Joins a vacuum pump's cylinder to its air filter above and exhaust silencer below. Datum: housing's milled face at the cylinder joint, 1.6 mm off the cylinder; x forward, y up, z outward.

- Cylinder: 48 mm suction port at (0, −7), exhaust port at (0, −123); M8 threads at (±41, 55), (±41, −123).
- Manifold on top, y = 88.6: slot 54 × 26 at z 35; M5 screws at z 8, x 114.5, 36.5, −41.5, −119.5; two from inside at z 44.5, x 56.5, −80.5.
- Covers join at z 93. Filter cover: 264 × 174, M8 at (±98, 65), (±98, −38). Silencer cover: 259 × 71 about (−2.5, −123), itself tapped M6 at (83.5, −123), (−88.5, −123).
- Cartridge: 130 outside, 88 bore, 110 long, axis (0, −7).
- Non-return disc: 52 mm, on the exhaust, M6 stem.
- Cooler pipe: 38.8 mm, with a 4 mm O-ring in its groove, through the rear wall at y −117, z 68.
- Joints: 2 mm gaskets, squeezed 20%.
- 80 kPa vacuum; hot exhaust.
- 2,000 yearly.

Two chambers, both open outward, can be drawn from one die, so I gravity-cast the part in A356, with outer walls of 5 mm or more, a baffle and tie ribs from 4 mm, and a 6 mm floor. As a plain plate, the filter chamber's floor sees about 0.5 × 0.08 × 164² / 6² = 30 MPa under vacuum.

The three joint faces are milled. Collars 1.6 mm high are left round their screws, so that a 2 mm gasket stops at 20% squeeze and the screws bear on metal.

Four ribs, 70 mm long, stand round the suction port and carry the cartridge inside its 88 mm bore, past its middle, so it stays put while the cover is off. The M8 threads for the cover sit in 20 mm posts tied to the walls.

Below, a raised seat with six 14 mm holes takes the non-return disc. A half-height baffle parts the silencer into two open chambers. Tumbling and powder coat finish the part.

The model, in CadQuery:

```python
"""Filter housing."""

from math import radians, tan
import cadquery as cq

PITCH = {5: 0.8, 8: 1.25}
CORE = {5: 4.2, 8: 6.8}
CLEAR = {5: 5.5, 6: 6.6, 8: 9}
HEAD = {5: 8.5, 6: 10, 8: 13}
GAP = 1.6
PAD_COLLAR = 16
DRAFT = 1
CAST_WALL = 5
STOCK = 1.5
BAND_Z = 205
ARCH_Z = 208
BAND_H = 174
STEP = 5
BODY_L, SEAM_X = 264, -101  # length of the pump's covers, and the datum face's x in the pump's axes: x right, y back, z up
PORT_Y, SUCTION_Z, EXHAUST_Z, PORT_D = BODY_L / 2, 198, 82, 48  # the cylinder's ports
PAD_SCREWS = [(side * 41, z) for side in (-1, 1) for z in (EXHAUST_Z, 260)]
COOLER_X = -169
COOLER_H = 240
LINK_Z = ARCH_Z - COOLER_H / 2
PLUG_BORE = 40
PLUG_MOUTH = 42
FILTER_DEEP = 91.4
LOW_H = 72
FLOOR_T = 6
COLLAR_STOCK = 2 * STOCK
KNOBS = [(side * 98, y) for side in (-1, 1) for y in (65, -38)]
LOW_AT = (-STEP / 2, EXHAUST_Z - BAND_Z)
LOW_SCREWS = [(LOW_AT[0] + side * 86, LOW_AT[1]) for side in (-1, 1)]  # put in from the cylinder's side, before and behind its fins
CARTRIDGE_BORE = 88
MANDREL_H = 70
TRANSFER_Z, TRANSFER = 35, (54, 26)  # slot from the manifold
CHECK_D = 52
CHECK_SEAT = 10
CHECK_HOLE = 14
CHECK_R = 16.5
BAFFLE_X = -56  # it parts the silencer's two open chambers
DIMPLE_D, DIMPLE_AT = 7, (-108, 61)
MANIFOLD_AT = (-129, (BODY_L + STEP) / 2, BAND_Z + BAND_H / 2 + GAP)
MANIFOLD_SCREWS = [(20, (i - 1.5) * 78) for i in range(4)]
UNDER_SCREWS = [(-16.5, y) for y in (-59, 78)]


def slope(length, angle=DRAFT):
    return length * tan(radians(angle))


def drafted(outline, z0, z1):
    """The outline at z0, narrowing down to z1."""
    return (
        cq.Workplane("XY")
        .placeSketch(outline)
        .extrude(z0 - z1, taper=DRAFT)
        .mirror("XY")
        .translate((0, 0, z0))
    )


def pad(size, radius, at, height, draft=DRAFT):
    outline = cq.Sketch().rect(*size).vertices().fillet(radius)
    return cq.Workplane("XY").placeSketch(outline).extrude(height, taper=draft).translate(at)


def turned(*points):
    return cq.Workplane("XZ").polyline(points).close().revolve(360, (0, 0), (0, 1))


def boss(d, z0, z1, draft=DRAFT):
    """A round boss that is d across at its tip, z1."""
    return turned((0, z0), (d / 2 + slope(abs(z1 - z0), draft), z0), (d / 2, z1), (0, z1))


def pins(plane, level, places, d, depth):
    """Round pins that go down from a level above the plane."""
    return cq.Workplane(plane).workplane(offset=level).pushPoints(places).circle(d / 2).extrude(-depth)


def taps(plane, level, places, size, depth):
    """Core drillings and threads that go down from a level above the plane."""
    core, deep = CORE[size] / 2, depth + 3 * PITCH[size]
    hole = turned(
        (0, 0), (size / 2, 0), (size / 2, -depth), (core, -depth), (core, -deep), (0, -deep - slope(core, 20))
    ).val()
    return (
        cq.Workplane(plane)
        .workplane(offset=level)
        .pushPoints(places)
        .eachpoint(lambda at: hole.moved(at), useLocalCoordinates=True)
    )


FLOOR_SCREWS = [(x, z - BAND_Z) for x, z in PAD_SCREWS]
# z and x of the screws in the upper side
TOP_SCREWS, UNDER_HOLES = (
    [(SEAM_X - MANIFOLD_AT[0] - x, PORT_Y - MANIFOLD_AT[1] - y) for x, y in row]
    for row in (MANIFOLD_SCREWS, UNDER_SCREWS)
)
OUTLET = (-BODY_L / 2, LINK_Z - BAND_Z, SEAM_X - COOLER_X)


def room_outline(size, at, wall, bosses):
    """bosses: place, diameter, and the way of the rib that ties each to a wall."""
    room = cq.Sketch().push([at]).rect(size[0] - 2 * wall[0], size[1] - 2 * wall[1])
    for (x, y), boss_d, angle in bosses:
        place = cq.Location((x, y, 0), (0, 0, 1), angle)
        room = room.push([place]).circle(boss_d / 2, mode="s")
        room = room.push([place * cq.Location((20, 0, 0))]).rect(40, 4, mode="s")
    return room.reset().vertices().fillet(4)


filter_room = room_outline(
    (BODY_L, BAND_H), (0, 0), (CAST_WALL, CAST_WALL),
    [(place, 20, 180 * (place[0] < 0)) for place in KNOBS],
)
silencer_room = room_outline(
    (BODY_L - STEP, LOW_H), LOW_AT, (CAST_WALL + 2, CAST_WALL),
    [(place, 17, -90) for place in LOW_SCREWS] + [((BAFFLE_X, LOW_AT[1]), 8, 90)],
)

# the casting
left, right = -BODY_L / 2, BODY_L / 2
bottom, middle, top = LOW_AT[1] - LOW_H / 2, -BAND_H / 2, BAND_H / 2 + STOCK + COLLAR_STOCK
outline = (
    cq.Sketch()
    .polygon([
        (left, bottom), (right - STEP, bottom), (right - STEP, middle), (right, middle),
        (right, top), (left, top), (left, bottom),
    ])
    .vertices("<Y")
    .fillet(3)
)
casting = drafted(outline, FILTER_DEEP + COLLAR_STOCK, -COLLAR_STOCK)
for room in (filter_room, silencer_room):
    casting = casting.cut(drafted(room, FILTER_DEEP + COLLAR_STOCK, FLOOR_T).edges("<Z").fillet(1.5))
for z, x in TOP_SCREWS:
    casting = casting.union(pad((14, 20), 5, (x, BAND_H / 2 - 11, 0), z + 7, 2))
casting = casting.union(boss(CHECK_D, 0, CHECK_SEAT + STOCK, 5).translate((0, LOW_AT[1], 0)))
suction = (0, SUCTION_Z - BAND_Z, 0)
mandrel = pad((16, 7), 2.5, (CARTRIDGE_BORE / 2 - 8.2, 0, FLOOR_T), MANDREL_H)
for angle in range(45, 360, 90):
    casting = casting.union(mandrel.rotate((0, 0, 0), (0, 0, 1), angle).translate(suction))
casting = casting.cut(boss(PORT_D, FLOOR_T, -COLLAR_STOCK, 3).translate(suction))

# three faces, and the collars left on them
milled = (
    cq.Workplane("XY")
    .box(400, 400, FILTER_DEEP, centered=(True, True, False))
    .translate((0, BAND_H / 2 - 200, 0))
    .union(pins("XY", 0, FLOOR_SCREWS, PAD_COLLAR, GAP))
    .union(pins("XY", FILTER_DEEP + GAP, KNOBS, HEAD[8], GAP))
    .union(pins("XY", FILTER_DEEP + GAP, LOW_SCREWS, HEAD[6], GAP))
    .union(pins("ZX", BAND_H / 2 + GAP, TOP_SCREWS + UNDER_HOLES, HEAD[5], GAP))
)

check_holes = (
    cq.Workplane("XY", origin=(0, LOW_AT[1], CHECK_SEAT))
    .polarArray(CHECK_R, 0, 360, 6)
    .circle(CHECK_HOLE / 2)
    .extrude(-CHECK_SEAT)
)
transfer = (
    cq.Workplane("ZX", origin=(0, BAND_H / 2, TRANSFER_Z))
    .placeSketch(cq.Sketch().rect(TRANSFER[1], TRANSFER[0]).vertices().fillet(9))
    .extrude(-2 * CAST_WALL)
)
housing = (
    casting.intersect(milled)
    .cut(pins("XY", 2 * CHECK_SEAT, [(0, LOW_AT[1])], CHECK_D + 2, CHECK_SEAT))
    .cut(check_holes)
    .cut(pins("XY", CHECK_SEAT, [(0, LOW_AT[1])], 6, CHECK_SEAT))
    .cut(pins("XY", FLOOR_T, FLOOR_SCREWS, CLEAR[8], FLOOR_T + GAP))
    .cut(taps("XY", FILTER_DEEP + GAP, KNOBS, 8, 20))
    .cut(pins("XY", FILTER_DEEP + GAP, LOW_SCREWS, CLEAR[6], FILTER_DEEP))
    .cut(pins("XY", 4, LOW_SCREWS, 12, 4))
    .cut(taps("ZX", BAND_H / 2 + GAP, TOP_SCREWS, 5, 13.5))
    .cut(pins("ZX", BAND_H / 2 + GAP, UNDER_HOLES, CLEAR[5], 2 * CAST_WALL))
    .cut(transfer)
    .cut(cq.Workplane("YZ", origin=OUTLET).circle(PLUG_BORE / 2).extrude(2 * CAST_WALL))
    .cut(cq.Workplane("YZ", origin=OUTLET).circle(PLUG_MOUTH / 2).extrude(4, taper=30))
    .cut(pins("YZ", BODY_L / 2 - STEP, [DIMPLE_AT], DIMPLE_D, 2))
)

result = housing
```
